- Guards the intake of a 120 mm axial fan at the rear end of a motor's sheet duct, and lets the fan breathe.
- Duct: 158 square inside, with corners chamfered 12.9 × 45°. The guard's outer face lies 0.5 inside the duct's end.
- Fixing points: one M4 screw through the middle of the left side and one through the right, each 18 in front of the duct's end. Only the outside of the duct can be reached.
- Fan: air passes between 64 and 115 across; its frame ends 10 in front of the duct's end and is 120 square.
- A 12 mm test finger must not get through. Dusty shop air; the guard comes off for cleaning.
- 1,000 a year.

An intake guard must not choke the fan, so open area comes first. The fan's ring is π/4 × (115² - 64²) = 7,200 mm². Six rings of slots, 6 mm wide at radii from 17 to 62, open about 7,900 mm², and 6 mm is half the test finger. Webs of 3 mm between the rings and four 6 mm spokes on the diagonals hold it together.

It is one piece of 1.5 mm DC01, laser cut and painted. No tool is needed, and the slots cost only cutting time. The plate is 157 across, 0.5 mm clear of the duct on each side, with corners cut to match.

Two tabs, 30 wide, fold forward along the duct's sides, where there is room beside the fan's frame. Each has a hole for an M4 clinch nut, 17.5 from the outer face, so the screws go in from outside. Reliefs beside each bend keep the sheet from tearing.

The model, in CadQuery:

```python
"""Grille. z = 0 is its outer face, 0.5 inside the duct's end, and z runs forward into the duct."""

import math
import cadquery as cq

HALF = 71  # half the width of the motor in the duct
CORNER_CLIP = 11
SHROUD_HALF = 80.5
SHROUD_END = 492
SHEET = 1.5
BEND_R = 1.5
SPACER_L = 10
GRILLE_SCREW_AT = 474
PLATE_PLAY = 0.5
TAB_END = 8
GRILLE_TAB_W, GRILLE_SLOT, GRILLE_RADII, GRILLE_SPOKE = 30, 6, (17, 26, 35, 44, 53, 62), 6
CLINCH = {2.5: (4.2, 6.3, 1.5), 4: (5.4, 7.9, 2)}  # shank, body, height
CORNERS = (45, 135, 225, 315)
CORNER_R = (2 * HALF - CORNER_CLIP) / math.sqrt(2)
SHROUD_CORNER_R = CORNER_R + SPACER_L + SHEET
SHROUD_FLAT = SHROUD_CORNER_R * math.sqrt(2) - SHROUD_HALF


def polar(r, angle):
    return r * math.cos(math.radians(angle)), r * math.sin(math.radians(angle))


def octagon(half, clip):
    c = half - clip
    return [(half, c), (c, half), (-c, half), (-half, c), (-half, -c), (-c, -half), (c, -half), (half, -c)]


PLATE_HALF = SHROUD_HALF - SHEET - PLATE_PLAY
GRILLE_TAB_R = SHROUD_HALF - SHEET
GRILLE_AT = SHROUD_END - 0.5
GRILLE_TAB_Z = GRILLE_AT - GRILLE_SCREW_AT


def folded_tab(r, width, screw_z):
    """A tab that rises from the plate's edge, with its outside at x = r and a hole for a clinch nut."""
    bend = BEND_R + SHEET
    root = r - bend - 2
    top = screw_z + TAB_END
    tab = (
        cq.Workplane("XZ")
        .moveTo(root, 0)
        .lineTo(r - bend, 0)
        .tangentArcPoint((r, bend), relative=False)
        .lineTo(r, top)
        .lineTo(r - SHEET, top)
        .lineTo(r - SHEET, bend)
        .tangentArcPoint((r - bend, SHEET), relative=False)
        .lineTo(root, SHEET)
        .close()
        .extrude(width / 2, both=True)
    )
    hole = cq.Workplane("YZ", origin=(r, 0, screw_z)).circle(CLINCH[4][0] / 2).extrude(-SHEET)
    return tab.cut(hole)


def arc_slot(r, start, end, width):
    """A cutter for a round-ended slot along an arc, from one angle to the other."""
    w = width / 2
    middle = (start + end) / 2
    (x0, y0), (dx0, dy0) = polar(r, start), polar(w, start - 90)
    (x1, y1), (dx1, dy1) = polar(r, end), polar(w, end + 90)
    return (
        cq.Workplane("XY")
        .moveTo(*polar(r + w, start))
        .threePointArc(polar(r + w, middle), polar(r + w, end))
        .threePointArc((x1 + dx1, y1 + dy1), polar(r - w, end))
        .threePointArc(polar(r - w, middle), polar(r - w, start))
        .threePointArc((x0 + dx0, y0 + dy0), polar(r + w, start))
        .close()
        .extrude(SHEET)
    )


def grille_blank():
    blank = (
        cq.Workplane("XY")
        .polyline(octagon(PLATE_HALF, SHROUD_HALF - SHROUD_FLAT))
        .close()
        .extrude(SHEET)
        .edges("|Z")
        .fillet(2)
    )
    # bend reliefs
    reliefs = (
        cq.Workplane("XY")
        .pushPoints([(GRILLE_TAB_R, 0), (-GRILLE_TAB_R, 0)])
        .rect(2 * (SHEET + BEND_R + 1.5), GRILLE_TAB_W + 5)
        .extrude(SHEET)
        .edges("|Z")
        .fillet(1)
    )
    blank = blank.cut(reliefs)
    for r in GRILLE_RADII:
        end = math.degrees(math.asin((GRILLE_SLOT + GRILLE_SPOKE) / 2 / r))
        for angle in CORNERS:
            blank = blank.cut(arc_slot(r, angle + end, angle + 90 - end, GRILLE_SLOT))
    return blank


tab = folded_tab(GRILLE_TAB_R, GRILLE_TAB_W, GRILLE_TAB_Z)
grille = grille_blank().union(tab).union(tab.rotate((0, 0, 0), (0, 0, 1), 180))

result = grille
```
